- Sets the drag of a small laboratory valve by squeezing an O-ring, which pulls the valve's plug into its seat. Fingers alone turn it.
- Datum: the outer face of the washer under the O-ring.
- The plug's PTFE tail carries an M6 × 1 thread from the datum to 7 mm out, with a flat 2.4 mm from its axis.
- O-ring: 6 mm inside, 2 mm cord, to be squeezed by 10 to 30%. It must be kept central and have room to bulge.
- The washer's face is 9.2 mm across, or 11.5 mm if a user turns it round. The O-ring must be squeezed in both cases.
- Pull: 40 N, held for months.
- Not wetted; splashes, up to 60 °C.
- Yearly need: 5,000.

At this number a small mould pays, and polypropylene bears the splashes. The thread is tapped after moulding.

A recess 10.7 mm across and 1.2 mm deep centres the O-ring. With the cord squeezed by 0.4 mm, or 20%, the ring still stands 0.4 mm proud, so the nut's face clears the washer whichever way round it lies. The space there is 2.35 × 1.6 = 3.8 mm² in section, against 3.1 for the cord, which leaves room to bulge.

The nut is 6.6 mm long and, as set, ends level with the tail. About four full turns engage, which spreads the pull over the soft PTFE thread. A lead-in of 6.3 mm helps to start it.

For the fingers there are 48 fine ribs round 12.5 mm. They run along the mould's pull and lean with its 1 degree draft. The outer end is crowned, and the recess opens toward the core.

The part in CadQuery (millimetres):

```python
"""Nut; z runs outward from its inner face, which as set lies 0.4 mm out from the washer's outer face."""

from math import radians, tan
import cadquery as cq

TAIL_D = 6
NUT_D, NUT_L, NUT_CROWN, NUT_END_D = 12.5, 6.6, 0.7, 7.5
NUT_RIBS, FLUTE_D, FLUTE_DEPTH = 48, 0.6, 0.2
RECESS_D, RECESS_DEPTH = 10.7, 1.2  # the O-ring stands proud of it, and bears on either face of the washer
NUT_MOUTH_D = 6.3  # lead-in of the thread
DRAFT = 1
UPRIGHT = "ZX"  # a sketch whose first direction is the z axis

hole_d = TAIL_D

lean, ribs_l = tan(radians(DRAFT)), NUT_L - NUT_CROWN
nut = (
    cq.Workplane(UPRIGHT)
    .polyline([(RECESS_DEPTH + (NUT_MOUTH_D - hole_d) / 2, hole_d / 2), (RECESS_DEPTH, NUT_MOUTH_D / 2),
               (RECESS_DEPTH, RECESS_D / 2), (0, RECESS_D / 2 + lean * RECESS_DEPTH),
               (0, NUT_D / 2), (ribs_l, NUT_D / 2 - lean * ribs_l), (NUT_L, NUT_END_D / 2), (NUT_L, hole_d / 2)])
    .close()
    .revolve(360, (0, 0), (1, 0))
    .edges("%CIRCLE")
    .filter(lambda e: abs(e.radius() - RECESS_D / 2) < 1e-3)
    .fillet(0.4)
)

# Flutes between the ribs lean with the draft
flute = cq.Workplane("XY").cylinder(3 * NUT_L, FLUTE_D / 2).rotate((0, 0, 0), (0, 1, 0), -DRAFT).val()
flutes = (
    cq.Workplane("XY")
    .polarArray(NUT_D / 2 + FLUTE_D / 2 - FLUTE_DEPTH, 180 / NUT_RIBS, 360, NUT_RIBS)
    .eachpoint(lambda loc: flute.moved(loc))
)

result = nut.cut(flutes)
```
